Users read a pipette's counter through this piece, and it carries the mark against which the finest wheel is read. With heights from the handle's foot and radii from its axis, the handle's front opening is 10.5 x 30.4 mm with 3 mm corners, centred at 42.6 mm, in a wall of 11.1 mm outside radius and about 9 mm inside. The wheels turn at 7.9 mm radius; the finest has its ticks from 54.1 to 56.6 mm.

The piece goes in from inside before a frame slides down behind it. The frame's plates, at 29 to 31 and 57.8 to 59.8 mm, have flat seats 3.8 mm wide, 8.03 and 8.27 mm in front of the axis. It is wiped with ethanol and autoclaved at 121 °C. We need 20,000 a year.

Clear, and steady in steam at 121 °C: that points to PMP, moulded between polished halves and gated on the side so that no mark lies in the view.

The pane is 10.4 x 30.3 mm, 0.05 mm a side smaller than its opening, and its outer face continues the handle's 11.1 mm radius. At 2.3 mm thick its inner face lies at 8.8 mm, which leaves 0.9 mm to the wheels.

A tab at each end, 3.2 mm wide and 0.8 mm thick, reaches 1.6 mm past the opening. The handle's wall stops it from falling out, and the frame's seats, 0.05 mm behind, stop it from being pushed in. No glue or snap is needed.

The index is a triangle sunk 0.2 mm into the outer face. Its point lies at 55.2 mm, near the middle of the ticks.

The part in CadQuery (millimetres):

```python
"""Window. Goes in from inside: a tab at each end lies between the handle's wall and a plate of the frame.

Drawn with z = 0 at the middle of the opening, 42.6 mm above the handle's foot, and the front toward -y.
bore_r, handle_core and tab_y take heights from the foot.
"""

import cadquery as cq

DRAFT = 0.009  # slope of long cores, half a degree
HANDLE_L = 95
HANDLE_R = 11.1
BORE_R = 8.6
WINDOW_Z, WINDOW_L, WINDOW_W, WINDOW_CORNER = 42.6, 30.4, 10.5, 3
PANE, TAB_W, TAB_T, TAB_L = 2.3, 3.2, 0.8, 1.6
COUNTER_Z = 31
COUNTER_TOP_Z = 57.8


def bore_r(z):
    return BORE_R + DRAFT * z


def handle_core(out, z0, z1):
    """The round front of the handle's drafted bore between two heights, grown by out."""
    return (
        cq.Workplane("XZ")
        .polyline([(0, z0), (bore_r(z0) + out, z0), (bore_r(z1) + out, z1), (0, z1)])
        .close()
        .revolve(360, (0, 0), (0, 1))
    )


def window_block(inset, depth):
    """The window's outline, drawn out toward the front."""
    return (
        cq.Workplane("XZ")
        .rect(WINDOW_W - 2 * inset, WINDOW_L - 2 * inset)
        .extrude(depth)
        .edges("|Y")
        .fillet(WINDOW_CORNER - inset)
    )


def tab_y(z):
    """Inner face of the window's tab at that height."""
    return TAB_T - bore_r(z)


end = WINDOW_L / 2

# tabs
tabs = cq.Workplane("YZ")
for z, low, high in ((COUNTER_Z, -end - TAB_L, COUNTER_Z - WINDOW_Z + 0.5), (COUNTER_TOP_Z, end - 1.2, end + TAB_L)):
    tabs = tabs.polyline(
        [(-HANDLE_R, low), (tab_y(z), low), (tab_y(z), high - 0.4), (tab_y(z) - 0.2, high), (-HANDLE_R, high)]
    ).close()
tabs = tabs.extrude(TAB_W / 2, both=True)
tabs = tabs.intersect(handle_core(-0.01, 0, HANDLE_L).translate((0, 0, -WINDOW_Z)))

wall = cq.Workplane("XY", origin=(0, 0, -end)).circle(HANDLE_R).circle(HANDLE_R - PANE).extrude(WINDOW_L)
pane = window_block(0.05, 15).intersect(wall)

# index
index = (
    cq.Workplane("XZ")
    .workplane(offset=HANDLE_R - 0.2)
    .polyline([(0, end - 2.6), (0.9, end - 0.5), (-0.9, end - 0.5)])
    .close()
    .extrude(1)
)

result = pane.union(tabs).cut(index)
```
